This piece holds the screw bearings of an electric rod actuator at the rear of its barrel. Datum: the barrel's rear face, on the axis; x across, y up.

- Barrel: 52 mm square, 41 mm bore, four M4 threads on a 43 mm square, 3.2 mm hole at (17.2, -17.2) for a 3 mm dowel that is pressed into this piece and stands out 4 mm.
- Bearing pair: 22 mm outside, 14 long, from 4 to 18 mm behind the datum. Outer rings have a 19 mm bore. The shaft ahead of them is 11.5 mm.
- A ring nut, M24 x 1 and 6.5 long, seats on the rings from behind.
- Rear plate: 52 mm square, 27 mm bore, 3 mm dowel at (8.5, -16.5) standing out 4 mm.
- A buffer, 23 mm across, is glued on in front; its back lies 3 mm ahead of the datum.
- Two cable clips: M3, on the +x side, 13 mm behind the datum, 15.5 mm above and below the axis.
- Thrust 680 N both ways; 3,500 N rearward in a crash.
- The barrel must breathe, at IP40.
- 600 a year.

The block must put the bearings on the barrel's axis and carry thrust both ways. I mill it from 6061-T6 and anodise it. A 5 mm spigot, 0.03 under the bore, centres it, so the dowel only sets the angle. The spigot's end has a 2 mm recess for the buffer.

The bearing seat stops at a shoulder relieved to 18.5 mm, so that it touches the outer ring alone. Ahead of that, a 12 mm bore leaves 0.25 mm round the shaft as a gap seal.

The ring nut ends 24.5 mm behind the datum. A 22 mm body with a 3 mm boss covers it, and the boss also centres the plate. The M24 thread runs 0.5 mm past the rings' rear face, so the nut seats before its thread ends.

Four 4.5 mm holes let long screws clamp plate and block to the barrel together. A flute in the spigot leads to a 0.8 mm slit underneath: air passes, but a 1 mm wire does not.

The model, in build123d:

```python
"""Bearing block. z = 0 is the barrel's rear face, and z points rearward, to the motor.

The gland is the ring nut, and the gland plate is the rear plate.
"""

from math import radians, tan
from build123d import *

LEAD_IN, EDGE = 0.5, 0.3  # chamfers on bores and spigots, and on small edges
SLIP, SEAT_PLAY = 0.03, 0.1  # off every spigot; round loose rings
DRILL_POINT = 140
PITCH = {2: 0.4, 2.5: 0.45, 3: 0.5, 4: 0.7, 6: 1}
FINE_PITCH = 1
CLEARANCE = {2: 2.4, 2.5: 2.9, 3: 3.4, 4: 4.5}
DOWEL_PRESS = 2.98
DOWEL_SLIP = 3.02
DOWEL_DRILL = 2.8
DOWEL_ROOM = 0.5
DOWEL_CHIPS = 1
BODY = 52
BODY_R = 3
BORE = 41  # the barrel's, which the spigot fits
PORT_SQUARE = 43
PORT_M = 4
BARREL_DOWEL_AT = (17.2, -17.2)
BARREL_DOWEL_L = 8
BUFFER_SUNK = 2
REAR_BUFFER_D = 23
BLOCK_L, PLATE_L = 22, 8
BLOCK_SPIGOT = 5
BOSS_D = 27
BOSS_L = 3
GAP_SEAL_D, BEARING_RELIEF_D, BEARING_RELIEF = 12, 18.5, 1  # block and gland close round the shaft as gap seals
BREATHER_D, BREATHER_DEEP, BREATHER_DOWN = 10, 0.8, 24  # under 1 mm for IP40
BEARING_D = 22
BEARING_W = 7
GLAND_M = 24
GLAND_THREAD, GLAND_ROOM, GLAND_CORE = 7.5, 7, 9  # depths in the block; the gland seats on the rings before it meets the tap's run-out
GLAND_DOWEL_AT, GLAND_DOWEL_L = (8.5, -16.5), 16
PLUG_UP = 6.5
P_CLIP_REACH = 9
P_CLIP_Z = 13
P_CLIP_M = 3
P_CLIP_THREAD = 7
P_CLIP_DRILL = 9
SEAT_DEEP = 2 * BEARING_W + GLAND_ROOM
P_CLIP_UPS = (PLUG_UP + P_CLIP_REACH, -PLUG_UP - P_CLIP_REACH)


def corners(side):
    return [(x * side / 2, y * side / 2) for x, y in ((1, 1), (-1, 1), (-1, -1), (1, -1))]


PORTS = corners(PORT_SQUARE)
BREATHER_AT = (0, -BREATHER_DOWN)


def half_section(points):
    """The half section of a round piece, from (diameter, z) corners."""
    with BuildSketch(Plane.XZ) as section:
        with BuildLine():
            Polyline([(d / 2, z) for d, z in points], close=True)
        make_face()
    return section.sketch


def tap_drill(m):
    return m - PITCH[m]


def point_length(d):
    return d / 2 / tan(radians(DRILL_POINT / 2))


def tapped_hole(m, thread, drill):
    """A blind tapped hole that runs down from z = 0."""
    core = tap_drill(m)
    with BuildPart() as hole:
        revolve(half_section([(0, 0), (m, 0), (m, -thread), (core, -thread), (core, -drill), (0, -drill - point_length(core))]), Axis.Z)
    return hole.part


def dowel_hole(d, deep):
    """A blind reamed hole with a lead-in that runs down from z = 0."""
    with BuildPart() as hole:
        revolve(half_section([(0, 0), (d + 2 * EDGE, 0), (d, -EDGE), (d, -deep), (DOWEL_DRILL, -deep), (DOWEL_DRILL, -deep - DOWEL_CHIPS),
                              (0, -deep - DOWEL_CHIPS - point_length(DOWEL_DRILL))]), Axis.Z)
    return hole.part


def front(z, spots):
    """Places for holes that enter a face which looks toward the rod end."""
    return Locations([Location((x, y, z), (180, 0, 0)) for x, y in spots])


def rear(z, spots):
    """Places for holes that enter a face which looks toward the motor."""
    return Locations([(x, y, z) for x, y in spots])


def radial(angle, radius, z, aside=0):
    """A place whose z points away from the axis; 0 degrees is the +x side, 90 the top."""
    return Rot(0, 0, angle) * Pos(radius, aside, z) * Rot(0, 90, 0)


c, recess, end, core = LEAD_IN, REAR_BUFFER_D + SEAT_PLAY, BLOCK_L + BOSS_L, GLAND_M - FINE_PITCH
shoulder = end - SEAT_DEEP
with BuildPart() as block:
    with BuildSketch():
        RectangleRounded(BODY, BODY, BODY_R)
    extrude(amount=BLOCK_L)
    # Spigot for the barrel, boss for the gland plate
    with BuildSketch():
        Circle((BORE - SLIP) / 2)
    extrude(amount=-BLOCK_SPIGOT)
    chamfer(block.edges().group_by(Axis.Z)[0], c)
    with BuildSketch(Plane.XY.offset(BLOCK_L)):
        Circle((BOSS_D - SLIP) / 2)
    extrude(amount=BOSS_L)
    chamfer(block.edges().group_by(Axis.Z)[-1], EDGE)
    # Buffer recess, gap seal, bearing seat with its lead-in, and the gland's thread
    revolve(half_section([(0, -BLOCK_SPIGOT), (recess + 2 * EDGE, -BLOCK_SPIGOT), (recess, EDGE - BLOCK_SPIGOT),
                          (recess, BUFFER_SUNK - BLOCK_SPIGOT), (GAP_SEAL_D, BUFFER_SUNK - BLOCK_SPIGOT), (GAP_SEAL_D, shoulder - BEARING_RELIEF),
                          (BEARING_RELIEF_D, shoulder - BEARING_RELIEF), (BEARING_RELIEF_D, shoulder), (BEARING_D, shoulder),
                          (BEARING_D, end - GLAND_CORE - EDGE), (core, end - GLAND_CORE),
                          (core, end - GLAND_THREAD), (GLAND_M, end - GLAND_THREAD), (GLAND_M, end), (0, end)]), Axis.Z, mode=Mode.SUBTRACT)
    with rear(BLOCK_L, PORTS):
        Hole(CLEARANCE[PORT_M] / 2)
    with rear(BLOCK_L, [GLAND_DOWEL_AT]):
        add(dowel_hole(DOWEL_SLIP, (GLAND_DOWEL_L - PLATE_L) / 2 + DOWEL_ROOM), mode=Mode.SUBTRACT)
    with front(0, [BARREL_DOWEL_AT]):
        add(dowel_hole(DOWEL_PRESS, BARREL_DOWEL_L / 2 + DOWEL_ROOM), mode=Mode.SUBTRACT)
    # Breather: a flute along the spigot, and a slit from it to the underside
    with front(-BLOCK_SPIGOT, [BREATHER_AT]):
        Hole(BREATHER_D / 2, BLOCK_SPIGOT + BREATHER_DEEP)
    with Locations([radial(0, BODY / 2, P_CLIP_Z, up) for up in P_CLIP_UPS]):
        add(tapped_hole(P_CLIP_M, P_CLIP_THREAD, P_CLIP_DRILL), mode=Mode.SUBTRACT)

result = block.part
```
